When someone pulls an open freezer-box lid backward with 1 N at its front edge, the hinge is levered with an estimated 0.8 N per millimetre of its width; this inner ply must take that. From the hinge axis, the base's rear wall has its bare inner face 0.82 mm ahead and its bare rim 0.12 mm below, and the lid's bare underside is 0.15 mm above when shut. Vials stand close by, so nothing may stand further than 0.94 mm ahead of the axis on the wall, and a loose grid begins 16.85 mm below. Side linings leave 129.25 mm of width. The lid turns through 202° at temperatures down to -196 °C. Yearly need: 200,000.

A pull that peels glue is far worse than one that shears it, so the ply is glued along both surfaces in the direction of the pull. It goes 13 mm down the inside of the wall, across the rim, and 13 mm under the lid. Over a 13 mm lap the glue carries 0.8 / 13 = 0.06 MPa.

Hinge cloth of 0.1 mm suits this, as its threads run across the bend. It sees 0.8 / 0.1 = 8 MPa in tension. With 0.02 mm of glue it just fills the room on the wall, and the two layers at the rim close with 0.03 mm between them.

It is die-cut 129.05 mm wide, 0.1 mm clear of each side lining, then folded over the rim and creased at 0.15 mm radius. The wall lap ends 3.85 mm above the grid.

CAD program (CadQuery, mm):

```python
"""Inner hinge. Cloth tape up inside the rear wall, across its rim and on to the lid's bare underside; its foot is the origin."""

from math import cos, radians, sin, tan
import cadquery as cq

BOARD = 0.8  # white-lined chipboard of base and lid: the thickest that leaves the vials their width and the lid its play
PAPER = 0.1  # wraps, hinge strip and the cloth of the inner hinge
STRIP = 0.25  # solid divider card, grain upright: the thickest that leaves ten standard cells in a row
GLUE = 0.02  # under all paper
SKIN = PAPER + GLUE
CELLS = 10
CELL = 12.7  # standard cryovial hole, clear between strips and from a strip to the turn-in
PITCH = CELL + STRIP
TUCK = 0.15  # inside radius of the paper over a cut edge of board
TURN_IN = 13
MARGIN = 0.1  # between each side edge of the tape and the side lining
INSIDE = CELLS * PITCH - STRIP  # between the turn-ins
SEAT = 0.15  # from the hinge axis up to the shut lid's bare underside, room for the tape's lap on the lid
OPEN = 45
INNER_WIDTH = INSIDE - 2 * MARGIN
HINGE_LAP = 13  # of either ply on the lid
INNER_FLAT = BOARD + 2 * GLUE - TUCK - TUCK / tan(radians(OPEN / 2)) + (SEAT - SKIN) / sin(radians(OPEN))

outer = TUCK + PAPER  # outside radius of a fold
across, up = sin(radians(OPEN)), 1 + cos(radians(OPEN))  # span of the lid fold, per unit of radius

result = (
    cq.Workplane("XZ")
    # left face, from the foot to the end of the lap
    .moveTo(0, 0)
    .lineTo(0, TURN_IN - outer)
    .tangentArcPoint((outer, outer))
    .line(INNER_FLAT, 0)
    .tangentArcPoint((TUCK * across, TUCK * up))
    .polarLine(HINGE_LAP, 180 - OPEN)
    # right face, back to the foot
    .polarLine(PAPER, 90 - OPEN)
    .polarLine(HINGE_LAP, -OPEN)
    .tangentArcPoint((-outer * across, -outer * up))
    .line(-INNER_FLAT, 0)
    .tangentArcPoint((-TUCK, -TUCK))
    .lineTo(PAPER, 0)
    .close()
    .extrude(INNER_WIDTH / 2, both=True)
)
```
